A driverless truck finds its way with a laser scanner on top of its mast. The scanner must stand on the mast itself and not on the thin cover around it.

Measured forward from the rear edge of the steel support:
- The support's top is 40 mm long and 90 wide.
- The scanner's axis is at 117 mm. It weighs 0.78 kg, has a base of 86 x 86 mm and takes four M4 screws from below, on a 60 x 60 square. A 12 mm plug points down from its centre.
- The cover is 2 mm sheet and slides on from the front. Its roof should end flush with the scanner's foot.
- An obstacle sensor's top lies 15 mm below the scanner's foot, between 141 and 173 mm.
- The scanner must not shake when the truck brakes or crosses floor joints.

Make 200 a year.

Stiffness decides here, as strength is no issue with 0.78 kg. A flat 8 mm plate of S235, 165 x 90 mm, is welded on the support and reaches 125 mm beyond it. The scanner's axis is 77 mm out, so the stiffness there is 3 x 206,000 x 3,840 / 77³ = 5,200 N/mm. The scanner's weight bends it by under 0.002 mm.

A folded bracket of thinner sheet would need depth, and the obstacle sensor leaves only 7 mm under this plate.

The plate's outline is plain, with straight sides and two front corners of R10, so the cover can have a simple slot that slides round it. Four 4.5 mm holes take the scanner's screws. A 20 mm hole in the middle passes the plug with 4 mm all round. The part is laser-cut and drilled.

CAD program (CadQuery, mm):

```python
"""Scanner seat. The support's rear edge is at x = 135; z = 0 is the top face, on which the scanner stands."""

import cadquery as cq

SIDES = (-1, 1)
CLEAR = {3: 3.4, 4: 4.5, 5: 5.5, 6: 6.6, 8: 9, 10: 11, 12: 13.5}  # ISO 273 clearance holes


def grid(a, b):
    """The four corners of a hole pattern a by b."""
    return [(i * a / 2, j * b / 2) for i in SIDES for j in SIDES]


SCANNER_X, SCANNER_SCREWS = 252, grid(60, 60)
SEAT_X = (135, 300)
SEAT_W = 90
SEAT_T = 8

plate = (
    cq.Workplane("XY", origin=(SEAT_X[0], 0, -SEAT_T))
    .box(SEAT_X[1] - SEAT_X[0], SEAT_W, SEAT_T, centered=(False, True, False))
    .edges("|Z and >X")
    .fillet(10)
    .faces(">Z")
    .workplane(origin=(SCANNER_X, 0, 0))
    .pushPoints(SCANNER_SCREWS)
    .hole(CLEAR[4])
    .faces(">Z")
    .workplane(origin=(SCANNER_X, 0, 0))
    .hole(20)
)

result = plate
```
